Barrel for an oil-filled drive that turns a sonar head at 300 m; two per vehicle, 24 a year. Datum z = 0 is the reducer's seat, z toward the output, mm.

Behind the seat: reducer ring and motor plate, both 60 across, to z −19, held by four M3 on a 54 circle. A motor can closes the back at z −32: spigot 62 across, 9 long, with an O-ring; four M3 on a 70 circle.

Ahead: a flexible cup 43.2 across, to z 21.4, then the output shaft in two 61905 bearings (25 × 42 × 9), bonded in, and a 24 × 47 × 7 seal. The shaft ends at z 60 and brings 7 N m of tilting moment.

A clamp of 78 bore, 36 long, grips the outside, its middle at z 0 or z −14. Its 4 mm dowel, 4 proud, stands at z 13 or z −1, by position. The oil is 0.3 bar over the water; trapped air must escape opposite the dowel.

With oil inside at nearly the water's pressure, the wall need not resist the depth. Screws and seats set it. The barrel is turned from aluminium and hard anodised against the sea, 78 outside for the clamp and 87 long.

Bores step down from the back: 62 for the can, 60 for reducer and plate, 46 round the cup. At the can the wall is 8, just enough for M3 threads on the 70 circle.

The bearings sit either side of a rib 1.5 thick, one put in from each end. Their centres are 10.5 apart, so 7 N m loads each with about 670 N, a fraction of its static rating. The seal's seat is at the front, with a lead-in.

Two dowel holes, 5 deep, serve both clamp positions. At z −1 they leave 4 of wall to the reducer's seat. Opposite them, at z 22.5, is an M4 bleed hole with a flat seat for its sealing screw.

The model, in FreeCAD:

```python
"""Rotator housing."""

import math
import FreeCAD as App
import Part
from FreeCAD import Vector

QUARTERS = (0, 90, 180, 270)
DIAGONALS = (45, 135, 225, 315)
PITCH = {2: 0.4, 3: 0.5, 4: 0.7, 5: 0.8, 6: 1, 8: 1.25, 10: 1.5, 12: 1.75}
SINK = {3: 6.5, 4: 9, 5: 9.5, 6: 11, 8: 15}  # counterbores
SLIDE = 0.015
ROTATOR_D = 78
ROTATOR_BACK = -32
ROTATOR_FRONT = 55
OUTPUT_D = 24
CAN_D = 62
CAN_PCD = 70
BLEED_Z, BLEED_SINK = 22.5, 1  # oil goes in at the back, through the motor can, and the air leaves here
SPLINE_D = 60
SPLINE_PCD = 54
ROTATOR_BEARING, ROTATOR_BEARINGS_Z, ROTATOR_SEAL = (25, 30.2, 42, 9), (25, 35.5), (OUTPUT_D, 47, 7)  # 61905
MOTOR_FACE = -19
DOWEL_D = 4
DOWEL_HOLE = DOWEL_D + 0.03
DOWEL_L, DOWEL_IN, INDEX_Z = 10, 6, 13  # a dowel in each saddle is the datum of the barrel that lies in it
CRADLE_T = 36
PAN_CRADLE_Z = ROTATOR_BACK + CRADLE_T / 2  # the clamp's middle in its rear position, flush with the barrel's back; in the other it is at z 0

X, Y, Z = Vector(1, 0, 0), Vector(0, 1, 0), Vector(0, 0, 1)
PROUD = 2  # the cutters start this far outside the face


def round_about(radius, angles, z=0):
    return [Vector(radius * math.cos(math.radians(a)), radius * math.sin(math.radians(a)), z) for a in angles]


def drilled(body, places, axis, d, depth):
    """Blind holes from the places into the body, along the axis."""
    for place in places:
        body = body.cut(Part.makeCylinder(d / 2, depth + PROUD, place - axis * PROUD, axis))
    return body


def tapped(body, places, axis, d, depth):
    """Blind tapped holes, drilled two pitches deeper."""
    body = drilled(body, places, axis, d, depth)
    return drilled(body, places, axis, round(d - PITCH[d] + 0.01, 1), depth + 2 * PITCH[d])


def half_section(*points):
    """The face of a turned piece from its corners (radius, z); a third number chamfers that corner, a pair (across, along) as a lead-in."""
    outline = []
    for before, corner, after in zip(points[-1:] + points[:-1], points, points[1:] + points[:1]):
        here = Vector(corner[0], 0, corner[1])
        if len(corner) == 2:
            outline.append(here)
            continue
        across, along = corner[2] if isinstance(corner[2], tuple) else (corner[2], corner[2])
        for other in (before, after):
            way = Vector(other[0], 0, other[1]) - here
            way.normalize()
            outline.append(here + Vector(across * way.x, 0, along * way.z))
    return Part.Face(Part.makePolygon(outline + outline[:1]))


def dowel_holes(body, places, axis):
    return drilled(body, places, axis, DOWEL_HOLE, DOWEL_L - DOWEL_IN + 1)


BLEED = Vector(0, ROTATOR_D / 2 - BLEED_SINK, BLEED_Z)
INDEX = Vector(0, -ROTATOR_D / 2, INDEX_Z)

r, land, seat, race, lip = ROTATOR_D / 2, CAN_D / 2, SPLINE_D / 2 + 0.01, ROTATOR_BEARING[2] / 2 + SLIDE, ROTATOR_SEAL[1] / 2
inner, outer = ROTATOR_BEARINGS_Z
rib, seal = inner + ROTATOR_BEARING[3], ROTATOR_FRONT - ROTATOR_SEAL[2]
housing = half_section(
    (land, ROTATOR_BACK, (0.5, 1.5)), (r, ROTATOR_BACK, 0.5), (r, ROTATOR_FRONT, 3), (lip, ROTATOR_FRONT, (0.3, 0.8)), (lip, seal), (race, seal, 0.5),
    (race, outer), (race - 2, outer), (race - 2, rib), (race, rib), (race, inner, 0.5), (23, inner), (23, 0), (seat, 0),
    (seat, MOTOR_FACE + 2), (land, MOTOR_FACE)).revolve(Vector(0, 0, 0), Z, 360)
housing = tapped(housing, round_about(SPLINE_PCD / 2, QUARTERS), Z, 3, 7)
housing = tapped(housing, round_about(CAN_PCD / 2, DIAGONALS, ROTATOR_BACK), Z, 3, 8)
housing = dowel_holes(housing, [INDEX, INDEX + Z * PAN_CRADLE_Z], Y)  # at z 13 and z -1, for the clamp's two positions
housing = drilled(housing, [BLEED], -Y, 4, 16)  # M4
housing = drilled(housing, [BLEED + Y * BLEED_SINK], -Y, SINK[4], BLEED_SINK)

result = housing
Part.show(result)
```
